On a spinning reel's rotor, the bail wire's far end swings on this part, which should also balance the line roller and its nylon arm on the opposite side. The datum is the pivot axis, with heights outward from the spool axis: a shoulder screw, 4 mm with a 7 mm head, holds it against a rotor arm whose round end has 8.8 mm radius and stands 29 high; the arm runs aft and is up to 20.8 mm wide. The 1.9 mm spring wire leaves upward 15 mm ahead of the pivot and 15 mm above it, at height 31.75. It swings 110 degrees, a finger pulls the wire with up to 5 N, it gets wet, and 100,000 are needed a year.

Balance decides the material. Zinc is about five times as dense as glass-filled nylon, so a small holder can weigh against roller and arm.

It is die cast directly on the wire. The wire's end is bent inside the casting, so it can neither pull out nor turn, and no screw is needed.

Most of the metal sits ahead of the pivot, where the rotor arm leaves room and the horn can be about 7 mm thick. Over the arm the underside is cut back to 29.2 mm, both for the shut and the open position, which leaves 0.2 mm.

A 4.2 mm hole runs on the screw's shoulder through 2.6 mm of metal, and a 7.3 mm recess takes the head. The outline and the outer face are curved, but along the horn they meet nearly at a right angle, and so do the faces at the flat end where the wire leaves. Line would catch on sharp edges there or be nicked, so these edges and those of the horn's underside are rounded to 0.5 mm, except where it is cut back for the rotor arm.

CAD program (FreeCAD, mm):

```python
"""Bail holder."""

import FreeCAD as App
import Part
from FreeCAD import Vector
from math import cos, radians, sin, tan

PIVOT_F = 47.5
PIVOT_Z = -2
ARM_R = 8.8
TIP_H = 29
HUB_H = 29.2
HEAD_H = 31.8
BAIL_SWING = 110
BAIL_D, BAIL_START, BAIL_HEADING, BAIL_SOCKET_Z, BAIL_H = 1.9, (30.4, 7), 50, 13, 31.75
BAIL_STEPS = [(1, 40, 3), (5.3, 0, 0)]  # the first bend anchors it
BAIL_SKEW = 6
ROLLER_AT, ROLLER_TILT = (-35.1, -62.5, -8.3), 19
FORWARD = App.Placement(Vector(0, ROLLER_AT[1], 0), App.Rotation(Vector(1, 0, 0), 90))
RIGHT_ARM = App.Placement(
    Vector(0, -PIVOT_F, PIVOT_Z),
    App.Rotation(Vector(0, 1, 0), Vector(0, 0, 1), Vector(1, 0, 0)),
)
BAIL_SOCKET = App.Placement(
    Vector(BAIL_H, ROLLER_AT[1], BAIL_SOCKET_Z), App.Rotation(Vector(0, 1, 0), ROLLER_TILT)
)
SKEW = App.Placement(Vector(0, 0, 0), App.Rotation(Vector(0, 0, 1), -BAIL_SKEW))
BAIL_PLACE = BAIL_SOCKET * SKEW * BAIL_SOCKET.inverse() * FORWARD


def pivot_hole():
    head_r = 7.3 / 2
    shank = Part.makeCylinder(4.2 / 2, HEAD_H - TIP_H, Vector(0, 0, TIP_H))
    head = Part.makeCone(
        head_r, head_r + (42 - HEAD_H) * tan(radians(1)), 42 - HEAD_H, Vector(0, 0, HEAD_H)
    )
    return shank.fuse(head)


def polar(length, angle):
    return Vector(length * cos(radians(angle)), length * sin(radians(angle)), 0)


def make_bail_wire():
    """The wire's hooked end, in the bail's plane."""
    (straight, angle, radius), (end, _, _) = BAIL_STEPS
    start = Vector(*BAIL_START, 0)
    bend = start + polar(straight, BAIL_HEADING)
    bend_mid = bend + polar(2 * radius * sin(radians(angle / 4)), BAIL_HEADING + angle / 4)
    bend_end = bend + polar(2 * radius * sin(radians(angle / 2)), BAIL_HEADING + angle / 2)
    tip = bend_end + polar(end, BAIL_HEADING + angle)
    path = Part.Wire([
        Part.LineSegment(start, bend).toShape(),
        Part.Arc(bend, bend_mid, bend_end).toShape(),
        Part.LineSegment(bend_end, tip).toShape(),
    ])
    section = Part.Wire([Part.Circle(start, polar(1, BAIL_HEADING), BAIL_D / 2).toShape()])
    return path.makePipeShell([section], True, False)


def make_bail_holder():
    """Cast in zinc on the wire's hooked end; it is the counterweight of the roller and its arm."""
    top = BAIL_SOCKET_Z - PIVOT_Z
    horn = [(-15, 18.5), (-17.1, 14), (-17.3, 5), (-15, -1.6), (-10.5, -0.7), (-5.8, -3.9), (0, -6.9), (4.7, -4.8), (6.6, 0), (4, 4.9), (-2.6, 6), (-9.8, 6.2), (-12.8, 13)]
    sections = []
    for h, size in ((26, 0.93), (28.7, 0.98), (BAIL_H, 1), (33.5, 0.98), (35.1, 0.925)):
        points = [Vector(-14.5 + (u + 14.5) * size, 3 + (v - 3) * size, h) for u, v in horn]
        curve = Part.BSplineCurve()
        curve.interpolate(Points=points, PeriodicFlag=True)
        sections.append(Part.Wire([curve.toShape()]))
    holder = Part.makeLoft(sections, True, False, False, 8)

    a, b = Vector(-20, -8, 32.8), Vector(-20, top, 34.1)
    c, d = Vector(-20, top, 29.3), Vector(-20, -8, 27.2)
    outline = Part.Wire([
        Part.Arc(a, Vector(-20, 4, 34.6), b).toShape(),
        Part.LineSegment(b, c).toShape(),
        Part.Arc(c, Vector(-20, 5, 27.2), d).toShape(),
        Part.LineSegment(d, a).toShape(),
    ])
    side = Part.Face(outline).extrude(Vector(40, 0, 0))
    holder = holder.common(side)
    holder = holder.makeFillet(0.5, holder.Edges)  # line slides off the rounded edges

    # clears the rotor's arm, shut and open
    hub = Part.makeCylinder(ARM_R + 0.5, 4, Vector(0, 0, HUB_H - 4))
    arms = []
    for angle in (0, -BAIL_SWING):
        width = 2 * ARM_R + 2.4
        arm = Part.makeBox(30, width, 4, Vector(0, -width / 2, HUB_H - 4))
        arm.rotate(Vector(0, 0, 0), Vector(0, 0, 1), angle)
        arms.append(arm)
    clearance = hub.multiFuse(arms).removeSplitter()

    wire = make_bail_wire()
    wire.Placement = RIGHT_ARM.inverse() * BAIL_PLACE
    return holder.cut(clearance).cut(pivot_hole()).cut(wire).removeSplitter()


result = make_bail_holder()
Part.show(result)
```
